Some laboratories feed purge gas into the pump's motor room; the rest need that port shut. This plug shuts it. It also comes out at the factory, because the rotor is balanced through the same hole, and later whenever a user connects a gas line. A large flat screwdriver should be the only tool.

Take the port's flat seat on the aluminium base as zero; it is 24 mm across. An O-ring recess goes 1.5 mm deep, 17.4 mm across, for a ring of 12 x 2 mm. A 12.5 mm hole continues to 2.5 mm, and an M12 x 1.75 thread runs from there to 22.5 mm.

Inside is rough vacuum, so air presses on the plug with at most 238 mm² × 0.1 MPa = 24 N. Bakeout reaches 80 °C. Plan for 1,000 a year.

What matters here is a tight seal that survives repeated opening; 24 N is nothing for an M12 thread. The plug is turned from stainless 304, bare, since its inner end faces the vacuum. One milling cut adds the screwdriver slot.

The head is 22 mm across, to sit inside the 24 mm flat. It is 5 mm high, and the slot, 2 mm wide and 2 mm deep, leaves 3 mm of metal beneath it.

Under the head, a 12 mm neck carries the O-ring. The head stops metal to metal on the seat, so the recess alone sets the squeeze: 2 mm of cord in 1.5 mm, or 25%, however hard someone tightens it. The seal lies outside the thread, so the thread needn't be gas-tight.

A 3 mm relief separates neck and thread and gives the threading tool its run-out. The shank ends at 19 mm, 3.5 mm before the tapped thread does, so it can't bottom before the head seats.

The part in build123d (millimetres):

```python
"""Purge plug."""

from build123d import *

PURGE_M = 12
PURGE_PITCH = 1.75
PURGE_HEAD = (22, 5)
PURGE_SLOT = 2
PLUG_L = 19
PLUG_NECK, PLUG_NECK_L, PLUG_RELIEF = 12, 1.4, 3  # the neck carries the O-ring, clear of the thread


def plug(thread, pitch, head):
    root, end = thread - 1.6 * pitch, -PLUG_NECK_L - PLUG_RELIEF
    return ([(thread, -PLUG_L, 1), (thread, end), (root, end), (root, -PLUG_NECK_L), (PLUG_NECK, -PLUG_NECK_L), (PLUG_NECK, 0), (head[0], 0), (*head, 0.5)],
            [(0, -PLUG_L), (0, head[1])])


PURGE_PLUG = plug(PURGE_M, PURGE_PITCH, PURGE_HEAD)
DOWN = (Align.CENTER, Align.CENTER, Align.MAX)


def turned(section):
    """A section revolved about Z."""
    points = section[0] + section[1][::-1]
    with BuildPart() as part:
        with BuildSketch(Plane.XZ) as half:
            Polygon(*[(p[0] / 2, p[1]) for p in points], align=None)
            for d, z, size in (p for p in points if len(p) == 3):
                (chamfer if size > 0 else fillet)(half.vertices().sort_by_distance((d / 2, z, 0))[0], abs(size))
        revolve(axis=Axis.Z)
    return part.part


def top(z):
    return Plane.XY.offset(z)


with BuildPart() as purge:
    add(turned(PURGE_PLUG))
    with Locations(top(PURGE_HEAD[1])):
        Box(PURGE_HEAD[0], PURGE_SLOT, PURGE_SLOT, align=DOWN, mode=Mode.SUBTRACT)

result = purge.part
```
